- Closes the top of a spraying drone's plastic hull, under a slotted cover; 500 a year. Rain and spray enter by the slots; cooling air must pass elsewhere. The electrics below are sealed.
- Datum: ground under the aircraft's centre, nose to −y, symmetrical in x.
- Hull rim, z 621, two overlapping outlines: (0,−363), (82,−346), (136,−240); and (90,−303), (330,−144), (334,100), (319,155), (128,250), (0,258). At the stern the rim is cut away for |x| < 96, where the battery, top z 613, slides out aft. Air intakes in the hull's front flanks start at z 612.
- Frame lips below, top z 636.9: M4 at (±200,±123), (±258,±123).
- Cover lands at z 638, out to (75,−320), (233,−196), (273,−150), (298,95), (288,135), (114,212); M4 at (±193,50.5), (±86,−214), with nuts bonded beneath.
- Cover slots: |x| < 29, y −134 to −103; |x| < 76, y 33 to 62.
- Lid studs reach z 632 at (±154,−47), (±99,−181). Leads pass at (±172,35), (102,56).
- Compass under (0,−324); 50 mm receiver on (0,122).

This is a wide, lightly loaded lid, and 500 a year suit a thermoforming tool better than an injection mould of this size. I take PC-ABS sheet, drawn with a 1.1 mm wall and routed afterwards.

The edge turns down as a skirt to z 615, so it laps 6 mm over the hull's rim and sheds water outside it. Across the stern, where the rim is cut away, it hangs free. It can go no deeper: it ends 2 mm above the battery and 3 mm above the intakes. The skirt has 0.4 mm of play at the rim and opens 5° downward, which draws the hull into place and lets the part leave its tool. Above z 626 the sides slope in to a flat top at 638, which lies on the frame lips and carries the cover.

Eleven windows let air, studs and leads through. Between them the sheet stays whole under both cover slots, so water that drips in lands on plastic. That breaks its fall but doesn't keep it out: the top is flat and the windows have no rims, so it runs on into the nearest one, 11 mm from the front slot, and drips on to the sealed electrics. It also stays whole at the compass, the receiver and every screw.

The model, in FreeCAD:

```python
"""Deck."""

import math

import FreeCAD as App
import Part
from FreeCAD import Vector

SIDES = (1, -1)
CLEAR = {3: 3.4, 4: 4.5}  # clearance holes by thread
UP = Vector(0, 0, 1)


def sin(angle):
    return math.sin(math.radians(angle))


def cos(angle):
    return math.cos(math.radians(angle))


def tan(angle):
    return math.tan(math.radians(angle))


def both_x(half):
    """A closed outline from its right half."""
    return [*half, *[(-x, y) for x, y in reversed(half) if x]]


def both_y(points):
    return [(x, s * y) for x, y in points for s in SIDES]


def at_level(points, z):
    return [Vector(x, y, z) for x, y in points]


def facets(corners):
    """The faces of the convex body that spans the corners, each as a point and the outward normal."""
    found = []
    for i, a in enumerate(corners):
        for j in range(i + 1, len(corners)):
            for c in corners[j + 1:]:
                normal = (corners[j] - a).cross(c - a)
                if normal.Length < 1e-6:
                    continue
                normal.normalize()
                heights = [normal.dot(p - a) for p in corners]
                if min(heights) > -1e-6:
                    normal = normal * -1
                elif max(heights) > 1e-6:
                    continue
                if all((normal - other).Length > 1e-6 for _, other in found):
                    found.append((a, normal))
    return found


def eased(corners, radius, wall):
    """A faceted body with its edges rounded; with a wall, the room inside. It runs on past its underside."""
    body = Part.makeBox(800, 800, 40, Vector(-400, -400, SKIRT_Z))
    for point, normal in facets(corners):
        if normal.z > -0.9999:
            beyond = Part.makeBox(3000, 3000, 3000, Vector(-1500, -1500, 0))
            beyond.Placement = App.Placement(point - normal * radius, App.Rotation(UP, normal)) * beyond.Placement
            body = body.cut(beyond)
    return body.Solids[0].makeOffsetShape(radius - wall, 1e-4)


def mirror_x(corners):
    return [(-x, y) for x, y in reversed(corners)]


def prism(corners, radius, z0, z1):
    """An outline drawn at z0 and extruded to z1, with its corners rounded."""
    points = at_level(corners, z0)
    body = Part.Face(Part.makePolygon(points + points[:1])).extrude(Vector(0, 0, z1 - z0))
    upright = [e for e in body.Edges if e.BoundBox.ZLength > (z1 - z0) / 2]
    return body.makeFillet(radius, upright)


SHELL_WALL, SHELL_R = 1.1, 4
RIM_Z, CHINE_Z, DECK_Z = 621, 626, 638
SKIRT_Z, SKIRT_PLAY, SKIRT_DRAFT = 615, 0.4, 5  # the deck laps over the hull's rim and draws it into place
CHEEK_TURN = 33.5


def on_cheek(along):
    return (111 + along * cos(CHEEK_TURN), -289 + along * sin(CHEEK_TURN))


NOSE_RIM = [(0, -363), (82, -346), (136, -240)]
MAIN_RIM = [on_cheek(-25), on_cheek(262), (334, 100), (319, 155), (128, 250), (0, 258)]
DECK_NOSE = [(0, -342), (77, -323), (122, -250)]
DECK_MAIN = [(85, -294), (235, -198), (278, -149), (304, 108), (301, 148), (117, 229), (0, 237)]
LID_SPLAY = 22
LID_REAR = (206, 83)
COVER_SCREWS = [(0, -35), (0, -320)]
DECK_SCREWS = both_y([(s * x, 123) for s in SIDES for x in (200, 258)])  # into the bulkheads
DECK_WINDOWS = [  # for the cooling air; the deck is whole under both slots of the cover, so that what comes in by them lands on it first
    (both_x([(77, -92), (116, -14), (70, 16)]), 10),
    *[(window, 8) for half in ([(84, -197), (126, -203), (196, -38), (129, -11), (84, -96)], [(94, 30), (200, -24), (206, 10), (150, 83), (94, 83)], [(124, -245), (226, -184), (258, -144), (166, -144)],
                               [(196, -100), (268, -100), (286, 100), (222, 100), (222, 0)], [(40, 95), (170, 95), (186, 158), (110, 194), (40, 200)])
      for window in (half, mirror_x(half))],
]
LIDS = [App.Placement(Vector(s * LID_REAR[0], LID_REAR[1], DECK_Z + SHELL_WALL), App.Rotation(UP, -s * LID_SPLAY)) for s in SIDES]


def skirt(rim, z):
    """The corners of the deck's skirt at that level, outside a rim of the hull."""
    gap = SHELL_WALL + SKIRT_PLAY + (RIM_Z - z) * tan(SKIRT_DRAFT)
    ring = at_level(both_x(rim), z)
    corners = []
    for before, corner, after in zip(ring[-1:] + ring[:-1], ring, ring[1:] + ring[:1]):
        n0 = (corner - before).cross(UP)
        n1 = (after - corner).cross(UP)
        n0.normalize()
        n1.normalize()
        corners.append(corner + (n0 + n1) * (gap / (1 + n0.dot(n1))))
    return corners


def deck_form(wall=0.0):
    nose, main = [eased([*skirt(rim, SKIRT_Z), *skirt(rim, CHINE_Z), *at_level(both_x(top), DECK_Z)], SHELL_R, wall)
                  for rim, top in ((NOSE_RIM, DECK_NOSE), (MAIN_RIM, DECK_MAIN))]
    below = Part.makeBox(800, 800, 20, Vector(-400, -400, SKIRT_Z - 20))
    return nose.fuse(main).removeSplitter().cut(below)


def on_lid(lid, corners):
    """Corners given on a lid, as they lie in the plan of the aircraft."""
    places = [lid.multVec(Vector(x, y, 0)) for x, y in corners]
    return [(p.x, p.y) for p in places]


WELL_HOLES = [hole for lid in LIDS for hole in on_lid(lid, COVER_SCREWS)]

outer, room = deck_form(), deck_form(SHELL_WALL)
windows = [prism(window, radius, DECK_Z - 3, DECK_Z + 1) for window, radius in DECK_WINDOWS]
holes = [Part.makeCylinder(CLEAR[4] / 2, 3, place) for place in at_level(WELL_HOLES + DECK_SCREWS, DECK_Z - 3)]
deck = outer.cut(room).cut(windows + holes)

result = deck
Part.show(result)
```
